The hub is the rotating shell of a gearless wheel motor in a floor robot, and carries 470 N steadily, 1,960 N on a sill and 18 N m of motor torque. Measured from its open end, a magnet ring of 112 mm outside diameter is bonded in at 6 to 32 mm, a cover with a 112 mm spigot and an O-ring closes the first 5.7 mm with six M4 screws on a 120 mm circle, a lock nut on the fixed axle ends at 35 mm, and a 6002 bearing (15 × 32 × 9 mm) sits at 36 to 45 mm, where the axle ends too. Outside it takes a bonded tyre, 50 mm wide with a 128 mm bore; the wheel runs through dirty water, and 3,000 hubs are made a year.

Bearing seat, magnet seat and tyre seat must run true to one another, so the hub is turned. Mild steel suits it: it also carries the magnets' flux, which aluminium would not.

The 112 mm bore runs 36 mm deep, 1 mm past the lock nut, and serves both the magnet ring and the cover's spigot. The wall of 8 mm up to the tyre just holds the M4 threads, with 2 mm of steel on either side of each hole.

The closed end is 13 mm thick. The bearing's seat goes 9 mm into it, at 31.98 mm for a press fit, and a 1 mm recess behind it keeps the axle's end from rubbing. The last 3 mm stay solid. So no water reaches the bearing from outside, and the hub needs a seal only on the cover's side. Powder coat protects the closed end's outer face; the tyre's seat, the open end and the inside are masked, so that the tyre is bonded to bare steel.

CAD program (FreeCAD, mm):

```python
"""Wheel hub. Its axis is z, counted from the robot's middle: the open end lies at z = 243, the closed end's outer face at z = 292."""

import math
import FreeCAD as App
import Part
from FreeCAD import Vector

TYRE_X = (243, 293)
HUB_D = 128
HUB_BORE = 112
OUTER_BEARING = 279
HUB_SCREW_R = 60


def sin(a):
    return math.sin(math.radians(a))


def cos(a):
    return math.cos(math.radians(a))


def polar(r, bearing):
    return r * sin(bearing), -r * cos(bearing)


def down(spots, z):
    return [(Vector(x, y, z), Vector(0, 0, -1)) for x, y in spots]


def bores(d, places, depth, clear=3):
    """Holes of one size that go in from the given faces."""
    return [Part.makeCylinder(d / 2, depth + clear, point - way * depth, way) for point, way in places]


TIGHT = 0.02  # the 6002 bearing's seat is this much under 32 mm in diameter, the middle of N7


def hub_bolts():
    return [polar(HUB_SCREW_R, 60 * k) for k in range(6)]


HUB = [(HUB_BORE / 2 + 0.5, TYRE_X[0]), (HUB_D / 2, TYRE_X[0]), (HUB_D / 2, TYRE_X[1] - 2), (HUB_D / 2 - 1, TYRE_X[1] - 1), (0, TYRE_X[1] - 1), (0, OUTER_BEARING + 10), (13, OUTER_BEARING + 10),
       (13, OUTER_BEARING + 9), (16 - TIGHT / 2, OUTER_BEARING + 9), (16 - TIGHT / 2, OUTER_BEARING + 0.5), (16.5, OUTER_BEARING), (HUB_BORE / 2, OUTER_BEARING), (HUB_BORE / 2, TYRE_X[0] + 1.2)]

profile = Part.Face(Part.makePolygon([Vector(r, 0, z) for r, z in HUB + HUB[:1]]))
hub = profile.revolve(Vector(0, 0, 0), Vector(0, 0, 1), 360)
hub = hub.cut(bores(4, down(hub_bolts(), TYRE_X[0]), 14))

result = hub
Part.show(result)
```
